Each robot uses two of these gears, 600 a year, to take a servo motor's torque into a cycloidal reducer, one at the shoulder and one at the elbow. Measured from the motor's mounting face, the shaft is 22 mm in diameter and ends at 38 mm, with a 6 mm key and an M5 thread in its end; the reducer's bore is 38 mm up to 44 mm and 22 mm beyond, and two crank gears of module 1 lie at 70 to 78 mm, with 48 teeth at 32 mm from the axis in one reducer and 32 teeth at 24 mm in the other. The gear runs in grease at up to 3,930 rpm with peaks of 15.5 N m, and goes in from the motor's side.

Both reducers ask for the same gear: 2 × 32 − 48 = 16 teeth and 2 × 24 − 32 = 16. One part therefore serves both joints.

At the peak each crank gear takes 15.5 / 0.008 / 2 = 970 N. Over 8 mm of face that is about 400 MPa at the tooth root, so the gear is 42CrMo4 with hardened teeth.

A 34 mm hub carries the motor shaft inside the 38 mm bore. A 13 mm neck then leads to the teeth, which run from 64 to 79 mm and are 18 mm over the tips, so they pass the 22 mm bore. The neck lies below the 13.5 mm root diameter, which lets the hob run out.

The shaft's bore is blind, so the keyway is slotted into a 4 mm wide relief at its floor. A 5.5 mm hole through the neck takes a long M5 screw that pulls the gear against the shaft's end.

CAD program (CadQuery, mm):

```python
"""Input gear."""

import math
import cadquery as cq

LEAD = 0.5  # lead-in chamfer
BACKLASH = 0.04  # comes off each gear's teeth
CLEARANCE = 5.5  # M5
SHAFT, SHAFT_L = 22, 38  # shaft of the large servo
KEY, KEY_PROUD = 6, 2.5  # DIN 6885 key of the large motors
INPUT_TEETH, INPUT_START, INPUT_END, INPUT_HUB = 16, 8, 79, 34


def polar(r, angle):
    return r * math.cos(math.radians(angle)), r * math.sin(math.radians(angle))


def flank(module, teeth):
    """Points (radius, angle from the tooth's middle) up one involute flank of 20 degrees."""
    pitch_r, pressure = module * teeth / 2, math.radians(20)
    base_r, involute = pitch_r * math.cos(pressure), lambda a: math.tan(a) - a
    half = (math.pi * module / 2 - BACKLASH) / (2 * pitch_r) + involute(pressure)
    low, high = max(base_r, pitch_r - 1.25 * module), pitch_r + module
    return [(r, math.degrees(half - involute(math.acos(base_r / r)))) for r in (low, (low + high) / 2, high)]


def gear_outline(sketch, module, teeth):
    """Draws a spur gear's outline, a tooth on +x."""
    (low, middle, high), root = flank(module, teeth), module * (teeth / 2 - 1.25)
    sketch = sketch.moveTo(*polar(root, -low[1]))
    for k in range(teeth):
        at = lambda r, angle: polar(r, 360 * k / teeth + angle)
        if k:
            sketch = sketch.lineTo(*at(root, -low[1]))
        sketch = (
            sketch.lineTo(*at(low[0], -low[1]))
            .threePointArc(at(middle[0], -middle[1]), at(high[0], -high[1]))
            .lineTo(*at(*high))
            .threePointArc(at(*middle), at(*low))
            .lineTo(*at(root, low[1]))
        )
    return sketch.close()


def hobbed(body, module, teeth, z0, z1):
    blank = cq.Workplane("XY", origin=(0, 0, z0)).circle(module * (teeth / 2 + 2))
    gaps = gear_outline(blank, module, teeth).extrude(z1 - z0)
    return body.cut(gaps)


def motor_keyway(body):
    """The slotting tool runs out into a relief at the floor of the bore."""
    relief = SHAFT_L - 4
    groove = cq.Workplane("XY", origin=(0, 0, relief)).circle(28.5 / 2).extrude(SHAFT_L - relief)
    # A DIN 6885 keyway toward +x
    keyway = cq.Workplane("XY", origin=(0, 0, INPUT_START)).box(
        SHAFT / 2 + KEY_PROUD + 0.3, KEY, relief - INPUT_START, centered=(False, True, False)
    )
    return body.cut(groove).cut(keyway)


hub_r, neck_r, tip_r = INPUT_HUB / 2, 13 / 2, (INPUT_TEETH + 2) / 2
bore_r, screw_r = SHAFT / 2, CLEARANCE / 2
hub_end, teeth_start = 42, INPUT_END - 15

gear = (
    cq.Workplane("XZ")
    .polyline([
        (bore_r + LEAD, INPUT_START),
        (hub_r - LEAD, INPUT_START),
        (hub_r, INPUT_START + LEAD),
        (hub_r, hub_end - LEAD),
        (hub_r - LEAD, hub_end),
        (neck_r, hub_end),
        (neck_r, teeth_start),
        (tip_r - LEAD, teeth_start),
        (tip_r, teeth_start + LEAD),
        (tip_r, INPUT_END - LEAD),
        (tip_r - LEAD, INPUT_END),
        (screw_r, INPUT_END),
        (screw_r, SHAFT_L),
        (bore_r, SHAFT_L),
        (bore_r, INPUT_START + LEAD),
    ])
    .close()
    .revolve(360, (0, 0, 0), (0, 1, 0))
)
gear = hobbed(gear, 1, INPUT_TEETH, teeth_start, INPUT_END)
gear = motor_keyway(gear)

result = gear
```
